Lid of a crawler's electronics bay, and base for its lamps and lowering eye. In mm: x from the centre plane, y behind the front axle, heights from the body's top face.
- Bay opening: x ±23, y 52–176, corners 6.5. Leads inside rise to 4.
- Body's M3 threads, 7 deep: x ±30, y 47, 91, 135, 179.
- The camera's riser ends at y 38.8. A step at y 186 rises to 16; the top should be level with it.
- Lamp foot on top: M4 at (±27, 126) and (±15, 106). Lowering lifts it with 400 N at y 73, which pulls each front screw with 400 N.
- Two bulkhead fittings at x 0, y 144 and 167: M12 x 1, 9 long.
- 1 bar inside or outside; sewage.
- 150 a year.

The top must lie 16 mm up, carry threads and hold gas, so it is a solid block of 6061, milled from both sides and anodised black. It measures 68 x 144 mm, and clears the riser by 2.2 mm and the step by 1 mm.

A hollow 6 mm deep, as large as the bay, gives the leads 2 mm of air. The 10 mm roof that remains takes the fittings' full 9 mm of thread. The M4 threads are 6.5 mm deep and blind, with 1.4 mm of metal under the drill's tip, so they can't leak.

A cord groove runs round the hollow, and the eight M3 screws stand outside it. The gas presses on 51 x 129 mm with 660 N. With the lowering pull, (660 + 400)/8 = 132 N a screw, and about 55 N more on each of the front pair since the pull is off centre.

Counterbores 6 mm deep hide the screw heads.

CAD program (OpenSCAD, mm):

```openscad
// Deck.

$fn = 96;

PITCH_M4 = 0.7;
CLEAR_M3 = 3.4;
CAP_HEAD_M3 = 5.5;          // ISO 4762
GROOVE = [2.5, 1.55];       // seal cord: groove width and depth
LEAD = 0.5;
SIDES = [1, -1];
BODY_Z1 = 102;
BAY_X = 23;
BAY_Y0 = 52;
BAY_Y1 = 176;
POCKET_R = 6.5;
DECK_X = 34;
DECK_Y0 = 41;
DECK_Y1 = 185;
DECK_Z = 118;
DECK_HOLLOW = 6;
DECK_SCREWS = [for (s = SIDES, k = [0:3]) [s * 30, 47 + 44 * k]];
DECK_SEAL = 2.5;            // from the wall of the bay to the middle of the cord
LAMP_SOCKET_Y = 167;
CAMERA_GLAND_Y = 144;
COVER_R = 4;
FOOT_SCREWS = [for (s = SIDES, p = [[27, 126], [15, 106]]) [s * p[0], p[1]]];
DECK_T = DECK_Z - BODY_Z1;
eps = 0.01;

module oblong(x0, x1, y0, y1, r) {
    hull()
        for (x = [x0 + r, x1 - r], y = [y0 + r, y1 - r])
            translate([x, y]) circle(r);
}

// The outline of the bay, grown by d.
module bay(d = 0) {
    oblong(-BAY_X - d, BAY_X + d, BAY_Y0 - d, BAY_Y1 + d, POCKET_R + d);
}

// The groove for a seal cord along a closed path.
module cord_groove() {
    translate([0, 0, -eps])
        linear_extrude(GROOVE[1] + eps)
            difference() {
                bay(DECK_SEAL + GROOVE[0] / 2);
                bay(DECK_SEAL - GROOVE[0] / 2);
            }
}

// A blind tapped hole, down from the origin, with its pilot and drill point.
module tapped(m, depth, pitch) {
    core = m - pitch;
    drilled = depth + 1.6 * pitch;
    rotate_extrude()
        polygon([
            [0, eps], [0, -drilled - 0.3 * core],
            [core / 2, -drilled], [core / 2, -depth],
            [m / 2, -depth], [m / 2, eps]
        ]);
}

// A through hole with a counterbore, down from the origin.
module counterbored(d, depth, head_d, head_depth) {
    translate([0, 0, -depth - eps]) cylinder(d = d, h = depth + 2 * eps);
    translate([0, 0, -head_depth]) cylinder(d = head_d, h = head_depth + eps);
}

module plate() {
    hull() {
        linear_extrude(DECK_T - LEAD)
            oblong(-DECK_X, DECK_X, DECK_Y0, DECK_Y1, COVER_R);
        linear_extrude(DECK_T)
            oblong(-DECK_X + LEAD, DECK_X - LEAD, DECK_Y0 + LEAD, DECK_Y1 - LEAD, COVER_R - LEAD);
    }
}

difference() {
    plate();

    translate([0, 0, -eps]) linear_extrude(DECK_HOLLOW + eps) bay();
    cord_groove();

    // deck screws
    for (p = DECK_SCREWS)
        translate([p[0], p[1], DECK_T])
            counterbored(CLEAR_M3, DECK_T, CAP_HEAD_M3 + 0.5, DECK_T - 10);

    // lamp foot screws
    for (p = FOOT_SCREWS)
        translate([p[0], p[1], DECK_T]) tapped(4, 6.5, PITCH_M4);

    // lamp socket and camera gland
    for (y = [LAMP_SOCKET_Y, CAMERA_GLAND_Y])
        translate([0, y, DECK_HOLLOW - eps])
            cylinder(d = 12, h = DECK_T - DECK_HOLLOW + 2 * eps);
}
```
